- Carries a quadcopter's propeller and the gear that drives it.
- Distances run upward from the gear's lower face, in mm.
- Gear: plastic, bore 1.64, from 0 to 3.6.
- Two oil-filled bronze bushes: bore 1.54, from 4.0 to 7.0 and from 27.8 to 30.8.
- Propeller seat: plastic, bore 1.34, from 31.0 to 34.8, where the bore narrows to 1.1.
- Below the gear there is 1.0 to a fixed floor, and the rotor can drop 0.2.
- Assembly: the gear goes on first, over the upper end; the shaft then passes up through both bushes, and the seat is pressed on last.
- Loads: 12 mN·m between gear and seat, 0.6 N of lift, 5,250 rpm. Propellers strike things.
- Dry rooms and gardens; it must not rust in the bushes.
- 400,000 a year.

Three bores of falling size and one assembly direction suggest a stepped pin. The neck for the gear is 1.7 mm, the journal 1.5 mm and the end 1.4 mm. Each piece slides freely over the steps before its own, and the end's knurl passes the bushes without touching them.

I choose 420 stainless steel because it resists rust and can be hardened for the bushes. At 400,000 a year it is cold headed from wire, then knurled, hardened, and ground only on the journal. Turning would waste wire on the head.

The 2.6 mm head is 0.6 mm thick, so it clears the floor by 0.2 mm when the rotor drops. It pushes the lift into the gear's hub, so the gear's press fit need not carry it; the seat's does. The knurls, 0.06 mm over their bores, carry the torque. At the 1.4 mm end, 12 mN·m makes 16T/πd³ = 22 MPa of shear, far below what the hardened steel bears. A hard propeller strike is still to be tested.

CAD program (build123d, mm):

```python
"""Rotor shaft, upright as in the aircraft: the gear's lower face, from which the brief measures, lies at z = 19.7."""

from functools import cache
from build123d import *

LEAD_IN = 0.3
GEAR_HUB_Z = (19.7, 23.3)
SHAFT, SHAFT_Z, SHAFT_HEAD, SHAFT_NECK, SHAFT_END = 1.5, (19.1, 54.5), 2.6, 1.7, 1.4
SEAT_Z = (50.7, 58.2)


def sides(outline):
    return list(zip(outline, outline[1:] + outline[:1]))


def sense(outline):
    return 1 if sum(a[0] * b[1] - a[1] * b[0] for a, b in sides(outline)) > 0 else -1


def turned(profile):
    """A solid of revolution about z from a profile of radius and height."""
    with BuildPart() as body:
        with BuildSketch(Plane.XZ):
            Polygon(*profile[::sense(profile)], align=None)
        revolve(axis=Axis.Z)
    return body.part


def shaft_profile(stock=0):
    """Radius and height: head, neck for the gear, journal, and the end for the propeller seat."""
    head, neck, r, end, (low, high) = SHAFT_HEAD / 2, SHAFT_NECK / 2, SHAFT / 2 + stock, SHAFT_END / 2, SHAFT_Z
    return [(0, low), (head - 0.2, low), (head, low + 0.2), (head, GEAR_HUB_Z[0]), (neck, GEAR_HUB_Z[0]), (neck, GEAR_HUB_Z[1] - 2 * LEAD_IN), (r, GEAR_HUB_Z[1] - LEAD_IN),
            (r, SEAT_Z[0]), (end, SEAT_Z[0] + LEAD_IN), (end, high - LEAD_IN), (end - 0.15, high), (0, high)]


@cache
def make_rotor_shaft():
    """Knurled inside the gear and the propeller seat, hardened, and ground where it runs in the bushes."""
    with BuildPart() as shaft:
        add(turned(shaft_profile()))
    return shaft.part


result = make_rotor_shaft()
```
